A window actuator hangs between two handed brackets on the window frame, and tilts in them by up to 30 degrees. This job is the left one; the right will be its mirror image.

The datum is the frame's face. The pivot is a screw with a shoulder 6.2 mm in diameter and 3.4 mm long, under a 9.5 mm head. Its axis runs parallel to the frame and lies 26 mm to one side of the fixing's centreline. Installers need three settings, with the axis 27.5, 37 or 46.5 mm off the frame. The actuator's flat end lies right against the bracket, so all fixing must happen on the side away from it, with 4 mm wood or metal screws. At the right bracket's end an oval cable bushing, 14 x 8.6 mm, stands 5 mm proud, with its long side square to the frame. Its middle lies 13.5 mm farther off the frame than the pivot, and 12.7 mm toward the fixing's centreline; the mirrored arm must pass it.

The actuator pulls the bracket off the frame, or presses it on, with up to 340 N at the heavier loaded end. The force tilts with the actuator, so that a pull then also drags the pivot toward the fixing's centreline. Condensation is usual. Quantity: 20,000 a year.

The bracket is one stamping of 3 mm quarter-hard stainless 304, bent once, across its grain, with an inner radius of 3 mm. The arm lies flat against the actuator's end, and the 23 x 35 mm foot turns away from it, where a screwdriver reaches.

The arm is cranked to bring the pivot 26 mm sideways. Load acts along its plane, so it bends edge-on: about 340 x 18.2 / 91 = 68 MPa, where its slanted part is 13.5 mm wide. With the actuator tilted 30 degrees in the outermost hole, the lever grows to 32.9 mm and the stress to 123 MPa, which the arm still bears. Three 6.4 mm holes give the settings. The shoulder is 0.4 mm longer than the sheet is thick, so the arm stays free to turn. The arm's edge runs 8 mm from the pivot's axis, and in the mirrored bracket passes the cable bushing by 0.4 mm.

Four 4.5 mm holes fix the foot. The first row is 13 mm from the arm's outer face, clear of the bend. There 340 N x 11.5 mm act on 14 x 3 mm of metal: 186 MPa of bending. The sideways offset adds up to 340 x 26 / 69 = 128 MPa of twist while the actuator is not tilted; together they count as sqrt(186² + 3 x 128²) = 289 MPa. Tilted 30 degrees in the outermost hole, the force acts 45 mm from the foot's middle: 340 x 45 / 69 = 222 MPa of twist, which with 161 MPa of bending counts as 417 MPa.

Soft 304 yields at about 205 MPa, so a foot of it would bend for good at this load. The quarter-hard sheet is ordered with a yield of at least 515 MPa, 1.2 times what the foot sees. At 2.5 mm thick even that would bend, under sqrt(237² + 3 x 320²) = 603 MPa. Harder sheet cracks more easily where it is bent, so its grain runs across the bend. The first brackets still have to bear a proof load of 340 N, at that tilt and in that hole, and spring back.

The model, in build123d:

```python
"""Left bracket."""

import math
from build123d import *

BRACKET_T = SASH_T = 3
FOOT_W, FOOT_H, FOOT_HOLE, FOOT_HOLES = 23, 35, 4.5, [(y, z) for y in (-5.6, 5.6) for z in (13, 29)]
ARM_W, ARM_OFFSET, CRANK_START, CRANK_ANGLE = 16, 26, 7.8, 57
ARM_HOLE = 6.4
ARM_HOLES = (27.5, 37, 46.5)
ON_FLOOR = (Align.CENTER, Align.CENTER, Align.MIN)
CUT = Mode.SUBTRACT


def lean(height, draft):
    return abs(height) * math.tan(math.radians(draft))


def boss(places, d, z0, z1, draft=1.0, mode=Mode.ADD):
    """Round bosses, or cored holes, of diameter d at z0, which narrow by their draft on the way to z1."""
    low, high = (d / 2, d / 2 - lean(z1 - z0, draft))[::1 if z1 > z0 else -1]
    with Locations(*[(x, y, min(z0, z1)) for x, y in places]):
        if draft:
            Cone(low, high, abs(z1 - z0), align=ON_FLOOR, mode=mode)
        else:
            Cylinder(d / 2, abs(z1 - z0), align=ON_FLOOR, mode=mode)


def bore(places, d, z0, z1):
    boss(places, d, z0, z1, 0, CUT)


def rounded_outline(corners, plane=Plane.XY):
    """The face inside corners (x, y, radius)."""
    edges, ends = [], []
    for before, (x, y, r), after in zip([corners[-1], *corners], corners, [*corners[1:], corners[0]]):
        at = Vector(x, y)
        back, on = (Vector(*before[:2]) - at).normalized(), (Vector(*after[:2]) - at).normalized()
        half = math.radians(back.get_angle(on)) / 2
        start, end = at + back * (r / math.tan(half)), at + on * (r / math.tan(half))
        if r:
            edges.append(Edge.make_three_point_arc(start, at + (back + on).normalized() * (r / math.sin(half) - r), end))
        ends.append((start, end))
    edges += [Edge.make_line(a[1], b[0]) for a, b in zip(ends, [*ends[1:], ends[0]]) if (a[1] - b[0]).length > 1e-6]
    face = Face(Wire(edges))
    return plane * (face if face.normal_at().Z > 0 else -face)


def arm_corners(hand):
    """The cranked arm, from the end of the bend round to it again."""
    run, tip, r = 1 / math.tan(math.radians(CRANK_ANGLE)), ARM_HOLES[-1] + ARM_W / 2, ARM_W / 2
    low, high, start = ARM_OFFSET - r, ARM_OFFSET + r, 2 * BRACKET_T + 0.6
    corners = [(CRANK_START, -FOOT_W / 2, 2), (CRANK_START + (low + FOOT_W / 2) * run, low, 3), (tip, low, r - 0.01), (tip, high, r - 0.01),
               (start + (high - FOOT_W / 2) * run, high, 3), (start, FOOT_W / 2, 1)]
    return [(x, hand * y, r) for x, y, r in corners]


def bend(x, way, width, t):
    """The quarter turn that rises from the sheet, with its outer face at x and the sheet along way."""
    with BuildSketch(Plane.XZ) as quarter, Locations((x + way * 2 * t, 2 * t)):
        Circle(2 * t)
        Circle(t, mode=CUT)
        Rectangle(2 * t, 2 * t, align=(Align.MAX if way > 0 else Align.MIN, Align.MAX), mode=Mode.INTERSECT)
    extrude(quarter.sketch, width / 2, both=True)


def upright(width, top, r, t):
    return rounded_outline([(-width / 2, 2 * t, 0), (width / 2, 2 * t, 0), (width / 2, top, r), (-width / 2, top, r)], Plane.YZ)


FOOT_R = 1.5

# Quarter-hard 304, yield at least 515 MPa; the grain runs along x in the arm, across the bend
with BuildPart() as bracket:
    extrude(rounded_outline([(2 * BRACKET_T, -FOOT_W / 2, 0), *arm_corners(1), (2 * BRACKET_T, FOOT_W / 2, 0)]), BRACKET_T)
    bend(0, 1, FOOT_W, BRACKET_T)
    extrude(upright(FOOT_W, FOOT_H, FOOT_R, BRACKET_T), BRACKET_T)
    bore([(x, ARM_OFFSET) for x in ARM_HOLES], ARM_HOLE, 0, BRACKET_T)
    with BuildSketch(Plane.YZ), Locations(*FOOT_HOLES):
        Circle(FOOT_HOLE / 2)
    extrude(amount=BRACKET_T, mode=CUT)

result = bracket.part
```
